- Last gear of a treadmill actuator: turns the lead screw and also carries its pull.
- Datum: screw axis, z from the gearbox's front face toward the screw's tip, mm.
- Pinion: 12 teeth, module 1.5, 20°, shift +0.35, 39 away, z -18.2 to -6.6. Ratio 40:12.
- Behind that pinion, on its axis: a wheel 46.4 across, front face at z -18.2.
- Screw: 14.96 journal with a 5 mm cross pin, 26 long, at z -20.
- Pull bearing: needle bearing 15 x 28, its washer against this gear at z -6.
- Behind: a washer at z -28, and a fixed bore of 26.3 whose mouth is at z -25.5.
- Torque 7.3 N m, 11.5 at stall; pull 4.45 kN, 7 kN at stall.
- 44 rpm, in grease. Make 50,000 a year.

Sintered steel gives teeth, bore and hub in one pressing, and only the cross hole is drilled afterwards. That suits 50,000 a year.

The wheel has 40 teeth with a shift of -0.35 and is 9.5 mm wide, within the pinion's length. At stall the teeth carry 11.5 N m / 30 mm = 383 N. Its back face stays 1.7 mm clear of the neighbouring wheel.

The pin sits in a hub 25 mm across and 11 mm long, which turns inside the fixed bore and ends 0.5 mm before the washer. In pull, the pin bears on 5 mm of hub at each side: 7,000 N / 50 mm² = 140 MPa at stall. From there the force goes straight forward into a boss 1 mm high that backs the bearing's washer.

Six windows lighten the wheel. They start 15 mm from the axis, outside the boss, so the pull path stays solid.

CAD program (CadQuery, mm):

```python
"""Output gear."""

import math
import cadquery as cq

PULL = (15, 28, 4)
PULL_Z = -6
JOURNAL_D = 14.96
CROSS_PIN_D = 5
CROSS_PIN_Z = -20
CROSS_PIN_PLAY = 0.05
OUTPUT_WHEEL = (1.5, 40, -0.35)
BACKLASH = 0.06                         # off each gear's tooth
OUTPUT_BACK = -16.5
OUTPUT_HUB_D, OUTPUT_HUB_BACK = 25, CROSS_PIN_Z - 1.5 * CROSS_PIN_D    # the hub's end runs clear inside the mouth of the thrust bearing's bore
tan = lambda degrees: math.tan(math.radians(degrees))


def polar(r, angle):
    return r * math.cos(math.radians(angle)), r * math.sin(math.radians(angle))


def gear_outline(plane, gear):
    """Involute teeth of 20 degrees, laid out in arcs, with round roots; one tooth points along x."""
    module, teeth, shift = gear
    pitch = module * teeth / 2
    tip = pitch + module * (1 + shift)
    root, pressure = tip - 2.25 * module, math.radians(20)
    base, foot = pitch * math.cos(pressure), root + 0.25 * module
    involute = lambda a: math.tan(a) - a
    half = (math.pi / 2 + 2 * shift * tan(20)) / teeth - BACKLASH / (2 * pitch) + involute(pressure)
    flank = lambda r: math.degrees(half - involute(math.acos(min(base / r, 1))))
    middle, step = (foot + tip) / 2, 360 / teeth
    outline = plane.moveTo(*polar(foot, -flank(foot)))
    for a in (k * step for k in range(teeth)):
        outline = (
            outline
            .threePointArc(polar(middle, a - flank(middle)), polar(tip, a - flank(tip)))
            .threePointArc(polar(tip, a), polar(tip, a + flank(tip)))
            .threePointArc(polar(middle, a + flank(middle)), polar(foot, a + flank(foot)))
            .threePointArc(polar(root, a + step / 2), polar(foot, a + step - flank(foot)))
        )
    return outline.close()


OUTPUT_FRONT, OUTPUT_BORE = PULL_Z - 1, round(JOURNAL_D)
SPOKES, SPOKE_WIDTH, WINDOW_R = 6, 3, (15, 23.5)


def output_windows():
    spokes = (
        cq.Workplane("XY", origin=(0, 0, OUTPUT_BACK))
        .polarArray(sum(WINDOW_R) / 2, 0, 360, SPOKES)
        .rect(WINDOW_R[1], SPOKE_WIDTH)
        .extrude(-OUTPUT_BACK)
    )
    return (
        cq.Workplane("XY", origin=(0, 0, OUTPUT_BACK))
        .circle(WINDOW_R[1])
        .circle(WINDOW_R[0])
        .extrude(-OUTPUT_BACK)
        .cut(spokes)
        .edges("|Z")
        .fillet(2)
    )


def output_compact():
    """The output gear as it is pressed: its front boss backs the needle bearing's washer."""
    wheel = gear_outline(cq.Workplane("XY", origin=(0, 0, OUTPUT_BACK)), OUTPUT_WHEEL).extrude(OUTPUT_FRONT - OUTPUT_BACK)
    boss_r = (PULL[1] - 1) / 2
    boss = (
        cq.Workplane("XZ")
        .polyline([
            (0, OUTPUT_FRONT),
            (boss_r + (PULL_Z - OUTPUT_FRONT) * tan(12), OUTPUT_FRONT),
            (boss_r, PULL_Z),
            (0, PULL_Z),
        ])
        .close()
        .revolve(360, (0, 0), (0, 1))
    )
    hub = (
        cq.Workplane("XY", origin=(0, 0, OUTPUT_HUB_BACK))
        .circle(OUTPUT_HUB_D / 2)
        .extrude(OUTPUT_BACK - OUTPUT_HUB_BACK)
    )
    return (
        wheel.union(boss)
        .union(hub)
        .cut(output_windows())
        .faces("<Z")
        .workplane(origin=(0, 0, 0))
        .hole(OUTPUT_BORE)
    )


def make_output_gear():
    cross_pin = (
        cq.Workplane("YZ", origin=(0, 0, CROSS_PIN_Z))
        .circle((CROSS_PIN_D + CROSS_PIN_PLAY) / 2)
        .extrude(OUTPUT_HUB_D, both=True)
    )
    return output_compact().cut(cross_pin)


result = make_output_gear()
```
